A centrifuge rotor made for 2 mL tubes must also take 0.5 mL tubes, one insert per hole.

- Rotor hole: 11.0 mm, straight for 2 mm, leaning 38°. The normal tube hangs by a 13 mm rim; its body is 10.8 right under the rim, 10.6 from 1 mm down and slimmer toward the tip.
- At speed whatever hangs in the hole swings outward and leans on a cradle of 10.8 mm bore, about 14 mm below the rim's underside. The cradle leans 45°.
- The 0.5 mL tube needs an 8.1 mm bore, hangs by its own rim and is over 25 mm long.
- Field about 1,000 × g; tube and sample weigh about 1.3 g.
- Put in and taken out by hand, and washed.
- 240,000 a year.

The insert copies the outside of a 2 mL tube and the inside of a 0.5 mL hole. At 240,000 a year it is injection moulded in several cavities. Polypropylene stands washing and is light on the rotor.

The sleeve is 10.6 mm outside, tapering to 10.4 at its lower end, and hangs by a collar of 13.4 mm, 1.8 thick, which fingers can grip. It reaches 16.8 mm below the collar, past the cradle at 14. To turn the 7° from 38° to 45°, a body in the hole may measure 11 × cos 7° − 2 × sin 7° = 10.67 mm. With 10.8 under the collar the sleeve would have about 10.74 there, and bind in the hole after less than 6°, about 0.4 mm short of the cradle. With 10.6 it has about 10.57 and can turn more than 8°, enough to reach the cradle, whose bore is about 0.2 mm a side wider than the sleeve. So the rotor bears it as it bears a tube. The small tube, leaning 45°, presses on the top edge with 0.0013 × 9,810 × sin 45° = 9 N, little for that ring.

The bore is 8.1 mm, with a 0.5 mm lead-in at the top. It is open below, since the tube is longer than the 20 mm sleeve. It widens slightly from the collar downward, so that two core pins meeting there can both draw out. Below the collar the wall stays between about 1 and 1.2 mm.

The model, in CadQuery:

```python
"""Long adapter."""

import cadquery as cq

TUBE_D = 10.8
TUBE_RIM = 13
ADAPTER_TOP = 3.2
LONG_ADAPTER = (8.1, 20)


def spun(*corners):
    """An outline of (radius, height), revolved about Z."""
    return cq.Workplane("XZ").polyline(corners).close().revolve(360, (0, 0), (0, 1))


def make_adapter(bore, length):
    """Hangs in a rotor's hole by its collar, whose underside is the origin."""
    r, top = TUBE_D / 2, ADAPTER_TOP
    body = spun(
        (bore / 2, 0.6),
        (bore / 2 + length / 110, top - length),
        (r - 0.2, top - length),
        (r - 0.1, 0),  # slim enough to swing out to the rotor's cradle
        (TUBE_RIM / 2 + 0.2, 0),
        (TUBE_RIM / 2 + 0.1, 1.8),
        (r, 1.8),
        (r - 0.1, top),
        (bore / 2 + 0.4, top),
        (bore / 2, top - 0.5),
    )
    # the collar's upper rim is the second largest circle
    return body.edges(cq.selectors.RadiusNthSelector(-2)).fillet(0.6)


result = make_adapter(*LONG_ADAPTER)
```
